At the front of each crawler track a free-running wheel turns the rubber belt round. I need that wheel, 24 a year.

The belt is 50 wide and wraps the wheel with its inside at a radius of 38 and its cords at 39.6. Inside it has round teeth of 3 radius at a pitch of 13.1 along the cords, 28 wide, and a central guide rib 8 wide and 4 high.

The wheel turns on a fixed axle. Two 6002 bearings (32 x 9) stand with their inner ends 11 from the belt's middle, and a 32 x 5 lip seal follows outside each.

Driven in reverse, the belt can load the wheel with about 1.8 kN. It works in sea water and grit.

The rim has to accept the belt's teeth although it drives nothing; on a plain rim they would lift the belt by 3 mm. At a cord radius of 39.6 the pitch of 13.1 goes round exactly 19 times, so there are 19 grooves. Their 3.3 mm radius leaves 0.3 round each tooth. They run right across the wheel, so a cutter passes straight through.

I turn the wheel from 6061, 76 in diameter and 50 wide, then groove it on the mill and anodise it. A central channel 9 wide and 5 deep guides the rib with 0.5 at each side and 1 below.

Each end is bored 32, deep enough for bearing and seal together. The 25 mm bore between them leaves two shoulders, 22 apart, for the bearings' outer rings. The belt's 1.8 kN comes to 0.9 kN on each bearing. Eleven 12 mm holes lighten the ring between bore and rim.

CAD program (build123d, mm):

```python
"""Idler wheel."""

from functools import cache
from math import cos, radians, sin, tan
from build123d import *

Z = Vector(0, 0, 1)
CUT = Mode.SUBTRACT
PITCH = {2: 0.4, 2.5: 0.45, 3: 0.5, 4: 0.7, 5: 0.8, 6: 1, 8: 1.25, 11.11: 1.27, 24: 1.5}
LEAD_IN = 0.5
BELT_W = 50
WHEEL_R = 38
WHEEL_TEETH = 19
TOOTH_GAP_R = 3.3
RIB_W = 8
RIB_H = 4
RIB_PLAY = 0.5
IDLER_SEAT = 11


def polar(r, count, start=0):
    """Points evenly spaced on a circle."""
    return [(r * cos(radians(start + 360 * k / count)), r * sin(radians(start + 360 * k / count))) for k in range(count)]


def at_z(z, points):
    return [(x, y, z) for x, y in points]


def shape(*corners):
    """A flat face from corners (x, y), or (x, y, radius) where they are rounded."""
    face = Face(Wire.make_polygon([c[:2] for c in corners]))
    for x, y, r in (c for c in corners if len(c) > 2 and c[2]):
        face = face.fillet_2d(r, [face.vertices().sort_by_distance((x, y, 0))[0]])
    return face if face.normal_at().Z > 0 else -face


def chamfered(corners):
    """(radius, z) of an outline given as (diameter, z), or (diameter, z, chamfer)."""
    points, out = [Vector(c[0] / 2, c[1]) for c in corners], []
    for k, corner in enumerate(corners):
        sides = (points[k - 1], points[(k + 1) % len(points)])
        out += [points[k] + (q - points[k]).normalized() * corner[2] for q in sides] if len(corner) > 2 else [points[k]]
    return [(p.X, p.Y) for p in out]


def turned(*corners, mode=Mode.ADD):
    """A body of revolution about z."""
    revolve(Plane.XZ * shape(*chamfered(corners)), Axis.Z, mode=mode)


def hole_body(d, depth, kind, through, head, sink):
    """The room of one hole, along +z from its mouth."""
    r, top = d / 2, head[1] if head else 0
    outline = [(0, 0)] + ([(head[0] / 2, 0), (head[0] / 2, top)] if head else [])
    mouth = sink / 2 if sink else r + LEAD_IN if kind == "seat" else r
    outline += [(mouth, top), (r, top + mouth - r)] if mouth > r else [(r, top)]
    outline.append((r, depth))
    if not through and kind in ("tap", "ream"):
        r, depth = (r - PITCH[d] / 2, depth + 1.6 * PITCH[d]) if kind == "tap" else (r - 0.1, depth + 0.6)
        outline += [(r, outline[-1][1]), (r, depth)]
    outline.append((0, depth if through or kind in ("seat", "flat") else depth + r * tan(radians(20))))
    return Solid.revolve(Plane.XZ * shape(*outline), 360, Axis.Z)


def hole(points, way, d, depth, kind="drill", through=False, head=None, sink=0):
    """Holes from these points into the piece. kind: drill, flat (flat-bottomed), tap, ream or seat (bored, with a lead-in)."""
    room = hole_body(d, depth, kind, through, head, sink)
    add([Plane(p, z_dir=way) * room for p in points], mode=CUT, clean=False)


def wheel(*inside):
    """Two grooved rims that guide the belt's rib between them, round this bore."""
    half, d, side, floor = BELT_W / 2, 2 * WHEEL_R, RIB_W / 2 + RIB_PLAY, 2 * (WHEEL_R - RIB_H - 1)
    turned((d, -half, 0.3), (d, -side), (floor, -side), (floor, side), (d, side), (d, half, 0.3), *inside)
    with BuildSketch() as grooves:
        with PolarLocations(WHEEL_R, WHEEL_TEETH):
            Circle(TOOTH_GAP_R)
    extrude(grooves.sketch, half, both=True, mode=CUT)


@cache
def make_idler_wheel():
    half = BELT_W / 2
    with BuildPart() as part:
        wheel((32, half, LEAD_IN), (32, IDLER_SEAT), (25, IDLER_SEAT), (25, -IDLER_SEAT), (32, -IDLER_SEAT), (32, -half, LEAD_IN))
        hole(at_z(half, polar(24.5, 11)), -Z, 12, BELT_W, through=True)
    return part.part


result = make_idler_wheel()
```
